Where the lead leaves a servo's case it needs a piece that keeps dust out, stops tugs from reaching the solder joints and saves the lead from a sharp bend. One per servo, 20,000 a year.

Datum: the lead's centre line at the wall's inner face, in mm. The lead is three bonded 1.4 cores at 1.42 pitch, in PVC.

The wall is 1.5 thick. Its opening, 5.6 x 2.4, is centred on the lead and closed from above by the next case section. Inside, a floor lies 3.9 below and a metal rib closes down to 1.8 above. Two plastic ribs stand 2.2 in from the wall, 6.0 apart.

The circuit board, 1.0 thick, has a tongue 4.8 wide that ends 1.0 short of the wall, its mid-plane 1.9 below the lead. This piece has to hold that tongue. Grease and damp are about.

Grease rules out natural rubber, so this is nitrile, pressed in a mould.

Inside the wall is a flange 8.0 wide, 6.4 high and 2.2 thick. It is wider than the opening by 1.2 a side, so a tug on the lead ends at the wall. The closing rib squeezes it by 0.7 onto the lead.

The slot is 4.24 x 1.2, which is 0.2 lower than the cores, so it grips them before it is bonded.

The neck measures 5.84 x 2.8 and is squeezed into the 5.6 x 2.4 opening. Outside, a collar 0.4 larger all round hooks over the wall, then tapers over 3.0 to 0.8 walls, as a boot that spreads the bend.

A pocket 4.8 wide, 0.8 high and 1.2 deep in the flange's inner face grips the board's tongue by 0.2.

CAD program (CadQuery, mm):

```python
"""Grommet. Bonded on the ribbon, which passes along y. Its flange takes a pull on the lead to the wall and holds the board's key;
its neck lines the exit, which squeezes it, and runs on as a boot.
The origin is on the lead's centre line at the flange's inner face, 2.2 inside the wall's inner face; +y points out of the case."""

import cadquery as cq

Z_CASE = 6.3
WALL = 1.5  # the case wall that the neck passes through
LIP_H = 0.6
FLOOR = 1.2
EXIT_H = 2.4
Z_LEAD = Z_CASE - EXIT_H / 2
GROMMET_W = 8.0
GROMMET_T = 2.2
GROMMET_SQUEEZE = 0.7
GROMMET_GRIP = 0.2
BOOT_WALL = 0.8
BOOT_COLLAR = 0.4
BOOT_L = 3.0
Z_MOTOR = 21.1
MOTOR_L = 17.0
MOTOR_FOOT_H = 0.4
BOARD_T = 1.0
BOARD_KEY_W, BOARD_KEY_GRIP = 4.8, 1.2  # the key at the lead's end sits this deep in the grommet
Z_BOARD = Z_MOTOR - MOTOR_L - MOTOR_FOOT_H - BOARD_T
WIRE_D = 1.4
RIBBON_PITCH = 1.42

z_top, y_face = Z_CASE + LIP_H + GROMMET_SQUEEZE, GROMMET_T + WALL
slot_w, slot_h = 2 * RIBBON_PITCH + WIRE_D, WIRE_D - GROMMET_GRIP


def boot_section(wall):
    return cq.Sketch().rect(slot_w + 2 * wall, slot_h + 2 * wall).vertices().fillet(BOOT_WALL).reset()


flange = (
    cq.Workplane("XZ")
    .center(0, (z_top + FLOOR) / 2 - Z_LEAD)
    .rect(GROMMET_W, z_top - FLOOR)
    .extrude(-GROMMET_T)
    .edges("|Y")
    .fillet(0.5)
)
neck = cq.Workplane("XZ").placeSketch(boot_section(BOOT_WALL)).extrude(-y_face)
boot = (
    cq.Workplane("XZ", origin=(0, y_face, 0))
    .placeSketch(
        boot_section(BOOT_WALL + BOOT_COLLAR),
        boot_section(BOOT_WALL).moved(cq.Location(cq.Vector(0, 0, -BOOT_L))),
    )
    .loft()
)
slot = cq.Workplane("XZ").slot2D(slot_w, slot_h).extrude(-y_face - BOOT_L)
key = (
    cq.Workplane("XZ")
    .center(0, Z_BOARD + BOARD_T / 2 - Z_LEAD)
    .rect(BOARD_KEY_W, BOARD_T - GROMMET_GRIP)
    .extrude(-BOARD_KEY_GRIP)
)

result = flange.union(neck).union(boot).cut(slot).cut(key)
```
